Our rescue drone lands on a belly only 91 mm wide. Design a skid that steadies it at the rear, ties the two side plates together and anchors the battery's leads.

Datum: x from the centre plane, y aft from mid-hull, z up from the floor. The hull's underside slopes up from y 45, z 0 at 28.8 degrees.
- Side plates: outer faces x ±45.5, inner ±44.3. Each has a notch in the slope, 50 mm long, centred 47 mm up it, 11.5 mm deep, corners 1.7 mm. A screw hole lies 16 mm deep at the notch's middle. A 1.6 mm cover lies over the plates' edges; its outer face is the slope, from which these depths are measured. It has a 44 x 24 mm opening round the leads.
- Floor contact: at least 100 mm off centre on both sides and 160 mm aft.
- Leads: two, each 5.7 mm thick, in two snap-in bushings for an 11.1 mm hole with flats 10 mm apart, panel up to 2.4 mm, 28 mm apart, centred at x -14, 40 mm up the slope. The fitted plug, 21 x 10 mm, must pass.

A tail-first landing puts 20 N on one tip. 20 a year.

The two notches suggest one bar from plate to plate with a prong at each end. It is sintered in PA12 as one piece, so no joint sits where the prongs bend most.

The bar is a channel with 2 mm walls, open towards the cover, and fills the notches with 0.2 mm of play. A lug behind each plate takes a threaded insert.

Each prong runs out to 114 mm off centre and about 175 mm aft. From root to tip is 110 mm in plan, so 20 N bends the root with 2.2 N m. The root is therefore 31 x 9.9 mm, tapering to a blunt 6 x 3 mm tip that stands knocks. A flute in the upper face takes out some material.

The channel's 2 mm floor suits the bushings. A window between their two seats passes the plug, and 6 mm slits let the leads move sideways into place, so the plug stays on.

The part in CadQuery (millimetres):

```python
"""Tail skid. Two tapered prongs on a chin bar; the rear chin is the slope of the hull's underside."""

import math
import cadquery as cq

HULL_W = 91
HULL_L = 294
BELLY_L = 90
CHIN_Z = 56
PLATE = 1.21
COVER = 1.6
OUTER, END = HULL_W / 2, HULL_L / 2
INNER = OUTER - PLATE
CHIN_ANGLE = math.degrees(math.atan2(CHIN_Z, END - BELLY_L / 2))
NOTCH_AT, NOTCH_L, NOTCH_DEEP, BAR_WALL = 47, 50, 11.5, 2  # measured along the chin, and square to it
SKID_TIP = (114, 176)
WINDOW_R = 1.7
INSERT_D = 4
INSERT_HOLE = 6.5
BOSS_D = 8
BOSS_L = 7.5
BRACE_SCREW_DEEP = 16
MAIN_PLUG_SIZE = (30, 21, 10)
GRIP_AT, GRIP_MID, GRIP_PITCH, GRIP_HOLE, GRIP_FLATS = 40, -14, 28, 11.1, 10  # the main leads' two strain relief bushings in the rear chin
GRIP_CORD = 6
SIDES = (1, -1)


def polar(radius, degrees):
    return radius * math.cos(math.radians(degrees)), radius * math.sin(math.radians(degrees))


def on_chin(along, deep):
    """(y, z) of a point given along the rear chin and square to it."""
    c, s = polar(1, CHIN_ANGLE)
    return BELLY_L / 2 + along * c - deep * s, along * s + deep * c


def bore(point, way, d, deep):
    """A cylinder that runs from point along way."""
    return cq.Solid.makeCylinder(d / 2, deep, cq.Vector(point), cq.Vector(way))


def grip_plane(deep, side=0):
    """Parallel to the rear chin and facing out, between the main leads or on one of them."""
    return cq.Plane((GRIP_MID + side * GRIP_PITCH / 2, *on_chin(GRIP_AT, deep)), (1, 0, 0), (0, *polar(1, CHIN_ANGLE - 90)))


def notch_outline(play=0, out=0):
    a, b = NOTCH_AT - NOTCH_L / 2 + play, NOTCH_AT + NOTCH_L / 2 - play
    return [on_chin(a, COVER - out), on_chin(b, COVER - out), on_chin(b, NOTCH_DEEP), on_chin(a, NOTCH_DEEP)]


BRACE_SCREW = on_chin(NOTCH_AT, BRACE_SCREW_DEEP)


def chin_bar():
    """A channel that lies in the chin notches of both plates, drawn for the rear chin."""
    a, b = NOTCH_AT - NOTCH_L / 2 + 2.2, NOTCH_AT + NOTCH_L / 2 - 2.2
    bar = (
        cq.Workplane("YZ")
        .polyline(notch_outline(0.2)).close()
        .extrude(OUTER, both=True)
        .edges("|X").fillet(WINDOW_R + 0.1)
    )
    channel = (
        cq.Workplane("YZ")
        .polyline([on_chin(a, 0), on_chin(b, 0), on_chin(b, NOTCH_DEEP - BAR_WALL), on_chin(a, NOTCH_DEEP - BAR_WALL)]).close()
        .extrude(INNER - BAR_WALL, both=True)
    )
    bar = bar.cut(channel)
    for s in SIDES:
        lug = (
            cq.Workplane("YZ", origin=(s * INNER, 0, 0))
            .polyline([on_chin(NOTCH_AT + u, v) for u, v in ((-8, NOTCH_DEEP - 1), (8, NOTCH_DEEP - 1), (4, BRACE_SCREW_DEEP), (-4, BRACE_SCREW_DEEP))]).close()
            .extrude(-s * BOSS_L)
            .moveTo(*BRACE_SCREW).circle(BOSS_D / 2)
            .extrude(-s * BOSS_L)
        )
        lead_in = (  # the lug's lead-in between the plates
            cq.Workplane(cq.Plane((0, *BRACE_SCREW), (1, 0, 0), (0, *polar(1, CHIN_ANGLE + 180))))
            .polyline([(s * INNER, BOSS_D / 2 - 1.2), (s * INNER, BOSS_D / 2), (s * (INNER - 1), BOSS_D / 2)]).close()
            .extrude(BOSS_D, both=True)
        )
        screw_hole = bore((s * INNER, *BRACE_SCREW), (-s, 0, 0), INSERT_D, INSERT_HOLE)
        bar = bar.union(lug).cut(lead_in).cut(screw_hole)
    return bar


a, b = NOTCH_AT - 8, NOTCH_AT + NOTCH_L / 2 - 2
root = [cq.Vector(OUTER, *on_chin(u, v)) for u, v in ((a, COVER), (b, COVER), (b, NOTCH_DEEP), (a, NOTCH_DEEP))]
x, y = SKID_TIP
tip = [cq.Vector(*p) for p in ((x, y - 4, 0), (x, y + 2, 0), (x, y + 2, 3), (x, y - 4, 3))]  # left blunt against knocks


def between(f, k):
    return root[k] * (1 - f) + tip[k] * f


def middle(f):
    return (between(f, 2) + between(f, 3)) * 0.5


flute = middle(0.55) - middle(0.12)
prong = cq.Workplane(
    obj=cq.Solid.makeLoft([cq.Wire.makePolygon(root, close=True), cq.Wire.makePolygon(tip, close=True)], True)
).cut(bore(middle(0.12), flute, 5, flute.Length))

# a window for the main plug, with a slit to each strain relief bushing's cut-out
bushing = cq.Sketch().circle(GRIP_HOLE / 2).rect(2 * GRIP_HOLE, GRIP_FLATS, mode="i")
window = (
    cq.Sketch()
    .rect(MAIN_PLUG_SIZE[2] + 1.5, MAIN_PLUG_SIZE[1] + 1.5)
    .vertices().fillet(1).reset()
    .rect(GRIP_PITCH, GRIP_CORD)
    .push([(-GRIP_PITCH / 2, 0), (GRIP_PITCH / 2, 0)])
    .face(bushing).reset()
    .clean()
)

skid = (
    chin_bar()
    .union(prong)
    .union(prong.mirror("YZ"))
    .cut(cq.Workplane(grip_plane(NOTCH_DEEP)).placeSketch(window).extrude(BAR_WALL))
)

result = skid
```
